A toothed track wheel, cut from 12 mm steel plate, has to be mounted on the end of a drive shaft. You design the hub between them.

Measure from the shaft's collar, which is 30 mm in diameter. Beyond it the shaft is 25 mm in diameter and 44 mm long. A parallel key, 8 x 7 x 28 mm and 4 mm deep in the shaft, lies with its middle at 22.5 mm. The shaft's end is tapped M10 for a bolt with a 40 mm washer. The plate's mid-plane must also stand at 22.5 mm, and its hole is 42.2 mm. The joint between plate and hub is permanent.

The torque reaches 100 N m in both directions, and the track pulls across the shaft with up to 1.6 kN. The wheel must come off for service. Yearly need: 400.

The hub is 45 mm long, 1 mm longer than the shaft's seat, so that the end washer clamps the hub against the collar and not the shaft's end.

The plate slides onto a 42 mm spigot up to a 45 mm shoulder, which sets it square and in the middle. It is then welded, so the hub is S355 like the plate. Welding pulls a bore out of true. For that reason the hub is turned from bar with its bore small, then reamed to 25 mm and broached once the plate is on.

The keyway reaches 15.8 mm from the axis and leaves at least 4.7 mm of wall under the spigot. At 100 N m the key pushes with 100 / 0.0125 = 8 kN. On about 20 mm of straight flank, 3 mm high, that is some 130 MPa, which S355 bears. Chamfers at the bore help the hub onto the shaft.

The part in FreeCAD (millimetres):

```python
"""Sprocket hub. z = 0 is the plate's mid-plane; the shaft's collar ends at z = -22.5, and the end washer lies at +z."""

import FreeCAD as App
import Part
from FreeCAD import Vector

LEAD_IN = 0.5
SPROCKET_T = 12
SPROCKET_HUB_D, SPROCKET_HUB_L, SPROCKET_HUB_SEAT = 45, 45, 42
SHAFT_D = 25
SHAFT_KEY = (8, 7, 4)


def chamfered(outline):
    """The points in the XZ plane of an outline whose corners are (diameter, z) or (diameter, z, chamfer)."""
    corners = [Vector(c[0] / 2, 0, c[1]) for c in outline]
    points = []
    for k, corner in enumerate(outline):
        here, neighbours = corners[k], (corners[k - 1], corners[(k + 1) % len(corners)])
        points += [here + (other - here).normalize() * corner[2] for other in neighbours] if len(corner) > 2 else [here]
    return points


def turned(outline):
    """A solid of revolution about z."""
    points = chamfered(outline)
    profile = Part.Face(Part.makePolygon(points + [points[0]]))
    return profile.revolve(Vector(0, 0, 0), Vector(0, 0, 1), 360)


def keyway(d, key, length):
    """A keyway to DIN 6885 toward +x."""
    return Part.makeBox(keyway_top(d, key), key[0], length, Vector(0, -key[0] / 2, -length / 2))


def keyway_top(d, key):
    return d / 2 + key[1] - key[2] + 0.3


SPROCKET_HUB_OUTLINE = [(SPROCKET_HUB_D, -SPROCKET_HUB_L / 2, 1), (SPROCKET_HUB_D, -SPROCKET_T / 2), (SPROCKET_HUB_SEAT, -SPROCKET_T / 2), (SPROCKET_HUB_SEAT, SPROCKET_HUB_L / 2, 1),
                        (SHAFT_D, SPROCKET_HUB_L / 2, LEAD_IN), (SHAFT_D, -SPROCKET_HUB_L / 2, 1)]

hub = turned(SPROCKET_HUB_OUTLINE)
hub = hub.cut(keyway(SHAFT_D, SHAFT_KEY, 2 * SPROCKET_HUB_L))

result = hub
Part.show(result)
```
